Each swinging leaf of a carton drop tester turns on a fixed, ground 35 mm steel shaft through two hubs, and every hub needs one bearing. The hubs are bored 40 mm and are 50 mm long, with end faces at least 44 mm wide. They are welded to the leaf, which can leave the two bores a few tenths of a millimetre out of line. The rear hub has 2.5 mm between its face and a fixed steel holder, the front hub 3 mm to a fixed grip. A bearing carries up to 1.2 kN at rest, then swings 90 degrees in a fraction of a second. Nobody will grease it, and cardboard dust is everywhere. With four to a machine, 240 are needed a year.

Dry running with dust suggests a plastic against the ground shaft, and acetal turns cleanly from bar. The bush is 25 mm long, so the pressure is 1200/(35 x 25) = 1.4 MPa, which is light for acetal.

The outside is 40.1 mm, a press fit in the 40 mm hub. Pressing closes the bore by about as much, so I turn it to 35.4 mm to leave 0.3 mm of play on the shaft. A close fit would bind, because the two welded hubs don't line up exactly.

A rim, 46 mm across and 2 mm thick, stops the bush at the hub's face and keeps the hub off the holder and the grip when the leaf drifts along its shaft. It leaves 0.5 mm at the rear and 1 mm in front. Chamfers of 0.5 mm at the ends help it into the hub and over the shaft.

The model, in FreeCAD:

```python
"""Leaf bush."""

import FreeCAD as App
import Part
from FreeCAD import Vector

SHAFT_D = 35
HUB_BORE = 40
BUSH_L = 25
BUSH_RIM = 46
BUSH_RIM_T = 2
BUSH_PLAY, TIGHT = 0.3, 0.1  # the play takes up what welding leaves between the hubs
outside = HUB_BORE + TIGHT
bore = SHAFT_D + BUSH_PLAY + TIGHT
length = BUSH_L
rim = BUSH_RIM
rim_t = BUSH_RIM_T
edge = 0.5

bottom = Vector(0, 0, -rim_t)
bush = Part.makeCylinder(rim / 2, rim_t, bottom)
bush = bush.fuse(Part.makeCylinder(outside / 2, length))
bush = bush.cut(Part.makeCylinder(bore / 2, rim_t + length, bottom))

end_edges = [
    e
    for e in bush.Edges
    if abs(e.CenterOfMass.z + rim_t) < 1e-4 or abs(e.CenterOfMass.z - length) < 1e-4
]
result = bush.makeChamfer(edge, end_edges)
Part.show(result)
```
